- Final gear of a crawler's drive: 12 N m at peak, 20 rpm, reversing, greased.
- Datum: outer face of the inner bearing, z toward the wheel.
- It sits on a 15 mm axle with a 5 x 5 x 10 key, whose top is 9.5 from the axis.
- A shim fills z 0 to 0.5. A spacer ring, 20 outside, fills z 11.5 to 13.5, up to the outer bearing.
- Fixed bosses of radius 21 end at z = -0.5 below and begin at z = 9.5 above. The upper one has a 32 mm bore, with a circlip from z = 12.1.
- Mating pinion: 30 teeth, module 1.5, 20 degrees, face from z = -0.3 to 9.7, at 63 mm centres.
- Room for teeth: radius 43 about the axle.
- Keep the weight down; one person lifts the vehicle.
- 100 a year.

63 mm centres and a 30-tooth pinion give 54 teeth, 81 mm on the pitch circle. The tooth force is 12 / 0.0405 = 296 N. Contact stress comes to about 540 MPa, so the gear is hardened and tempered 42CrMo4, turned, hobbed and broached.

The bosses leave 10 mm for the toothed disc. I make it 8 mm wide, with 1 mm free on each side for the axle's float. A 24 mm hub continues into the upper boss, to 11 mm in all, so the key has its full 10 mm of length. The hub keeps 2.2 mm over the keyway.

No screw clamps this gear on its axle, so the keyway is cut tight to take up reversals. Six 16 mm holes on a 48 mm circle remove about 75 g. They leave 4 mm to the hub and 6.6 mm to the tooth roots.

The model, in FreeCAD:

```python
"""Axle gear. Its z = 0 is the face on the shim, 0.5 above the brief's datum."""

import math
import FreeCAD as App
import Part
from FreeCAD import Vector

LEAD_IN = 0.5                   # chamfer on the bore, at the hub's end
AXLE_D = 15
BEARING_B = 9
INNER_BEARING_W, OUTER_BEARING_W = 7, 29.5
KEY_B = 5
KEYWAY_R = 9.8
KEY_TIGHT_B = KEY_B - 0.028               # the middle of P9, tight on the key
SHIM_T = 0.5
GEAR_RING_T = 2                           # holds the gear's hub off the lugs of the bore circlip
MODULE, PRESSURE_ANGLE, BACKLASH = 1.5, 20, 0.08
GEAR_TEETH = 54
GEAR_W, GEAR_B, GEAR_HUB_D = INNER_BEARING_W + BEARING_B + SHIM_T, 8, 24
GEAR_L = OUTER_BEARING_W - GEAR_RING_T - GEAR_W
GEAR_HOLES, GEAR_HOLE_D, GEAR_HOLE_CIRCLE = 6, 16, 48


def polar(radius, angle):
    return Vector(radius * math.cos(math.radians(angle)), radius * math.sin(math.radians(angle)), 0)


def circle_of(diameter, angles):
    return [polar(diameter / 2, angle) for angle in angles]


GEAR_HOLE_PLACES = circle_of(GEAR_HOLE_CIRCLE, range(30, 360, 360 // GEAR_HOLES))


def rims(part, radius, z):
    """The round edges of one radius at one height."""
    return [e for e in part.Edges if isinstance(e.Curve, Part.Circle)
            and abs(e.Curve.Radius - radius) < 1e-4 and abs(e.Curve.Center.z - z) < 1e-4]


def keyway(width, reach, length):
    return Part.makeBox(reach, width, length, Vector(0, -width / 2, 0))


def tip_radius(teeth):
    return MODULE * (teeth / 2 + 1)


def spline(points):
    curve = Part.BSplineCurve()
    curve.interpolate(points)
    return curve.toShape()


def gear_outline(teeth):
    """Involute teeth with round roots; one tooth lies on +x."""
    pitch_r, angle = MODULE * teeth / 2, math.radians(PRESSURE_ANGLE)
    base_r, root_r, step = pitch_r * math.cos(angle), pitch_r - 1.25 * MODULE, 360 / teeth

    def half_tooth(radius):
        roll = math.acos(base_r / radius)
        return math.degrees((math.pi * MODULE / 2 - BACKLASH) / (2 * pitch_r) + math.tan(angle) - angle - math.tan(roll) + roll)

    foot_r = root_r + 0.4 * MODULE
    radii = [foot_r + (tip_radius(teeth) - foot_r) * k / 4 for k in range(5)]
    edges = []
    for at in (k * step for k in range(teeth)):
        rising, falling = ([polar(r, at + way * half_tooth(r)) for r in radii] for way in (-1, 1))
        edges += [
            spline(rising),
            Part.Arc(rising[-1], polar(radii[-1], at), falling[-1]).toShape(),
            spline(falling[::-1]),
            Part.Arc(falling[0], polar(root_r, at + step / 2), polar(foot_r, at + step - half_tooth(foot_r))).toShape(),
        ]
    return Part.Face(Part.Wire(edges))


gear = gear_outline(GEAR_TEETH).extrude(Vector(0, 0, GEAR_B))
gear = gear.fuse(Part.makeCylinder(GEAR_HUB_D / 2, GEAR_L)).removeSplitter()
gear = gear.cut(Part.makeCylinder(AXLE_D / 2, GEAR_L))
gear = gear.makeChamfer(LEAD_IN, rims(gear, AXLE_D / 2, GEAR_L))
gear = gear.cut(keyway(KEY_TIGHT_B, KEYWAY_R, GEAR_L))
for place in GEAR_HOLE_PLACES:
    gear = gear.cut(Part.makeCylinder(GEAR_HOLE_D / 2, GEAR_L, place))

result = gear
Part.show(result)
```
